- This part closes the rear of an open freezer rack, ties floor, roof and side rails together, and stops the drawer.
- Heights are from the rack's underside, depths from its rear plane, widths from its middle.
- Floor and roof: channels 138.4 mm wide, ending 1.6 mm before the rear plane. The floor's edges rise to 15 mm; the roof's hang from 126 down to 113 mm.
- Side rails: upright faces at ±69.2 mm, from 73.4 to 89.4 mm high, also ending 1.6 mm before the rear plane.
- Drawer: its flat rear, 135 mm wide, stops 0.8 mm before the rear plane.
- Load: the drawer pushed home with up to 25 N; another full rack, about 40 N, on the roof.
- Room: within ±72 mm. Shelf and upper rack must touch only floor and roof.
- -80 to 121 °C, wet cleaning, gloved hands.
- Yearly need: 2,000.

Three pairs of side faces end at the rear corners, so the back wraps round both corners and reaches them all with one piece. It is a channel of 0.8 mm stainless 304, laser cut and folded on the brake.

At 140 mm outside, its flanges are 138.4 mm apart inside and lie flat on floor, roof and rails. They are 15 mm deep. The neighbours start 1.6 mm in, so the lap is 13.4 mm, with one spot weld near its middle at each of three heights a side. The laser marks those places.

The web's inner face is 0.8 mm from the rear plane, where the drawer must stop.

A height of 124 mm leaves 1 mm free at top and bottom, so the rack stands on its floor and not on a cut edge. Free corners are rounded to 1.5 mm and edges broken by 0.2 mm for gloves.

The part in build123d (millimetres):

```python
"""Back. Origin in the rear plane, in the middle of its width and 63 above the rack's underside; the flanges point to -Y."""

from build123d import *

T = 0.8
CORNER = 2 * T
EDGE_R = 1.5  # on free corners that gloves meet
EDGE_BREAK = 0.2  # brushed onto both sides of the cut edges of pieces that can't be tumbled
SPOT_D, SPOT_DEEP = 2.5, 0.1  # dents of the spot welds; the laser only marks their places
WIDTH = 140
HEIGHT = 126
BACK_EDGE = 15
POST_H = 124
RAIL_TOP = 89.4
RAIL_H = 16
SPOT_HEIGHTS = (8, RAIL_TOP - RAIL_H / 2, HEIGHT - 7)


def folded(*corners, t=T):
    """Section of a sheet, folded with its outside along the corners, which run anticlockwise."""
    with BuildSketch() as section:
        with BuildLine():
            FilletPolyline(*corners, radius=2 * t)
            offset(amount=t, side=Side.LEFT)
        make_face()
    return section.sketch


def channel(width, edge, t=T):
    """Section of a channel that stands on its web."""
    return folded((-width / 2, edge), (-width / 2, 0), (width / 2, 0), (width / 2, edge), t=t)


def free_corners(piece, t=T):
    """The edges across the sheet at the corners of a piece's blank."""
    return piece.edges().filter_by(lambda edge: abs(edge.length - t) < 0.001)


def cut_edges(piece, t=T):
    """The edges on both sides of the sheet, along the outline of a piece's blank."""
    cut_faces = piece.faces().filter_by(lambda face: 2 * face.area < t * face.outer_wire().length)
    return cut_faces.edges() - free_corners(piece, t)


with BuildPart() as back:
    with BuildSketch():
        add(channel(WIDTH, BACK_EDGE), rotation=180)
    extrude(amount=POST_H / 2, both=True)
    fillet(free_corners(back), EDGE_R)
    chamfer(cut_edges(back), EDGE_BREAK)
    with BuildSketch(Plane.YZ.offset(WIDTH / 2 - SPOT_DEEP), Plane.YZ.offset(-WIDTH / 2)):
        with Locations([(-(BACK_EDGE + CORNER) / 2, z - HEIGHT / 2) for z in SPOT_HEIGHTS]):
            Circle(SPOT_D / 2)
    extrude(amount=SPOT_DEEP, mode=Mode.SUBTRACT)

result = back.part
```
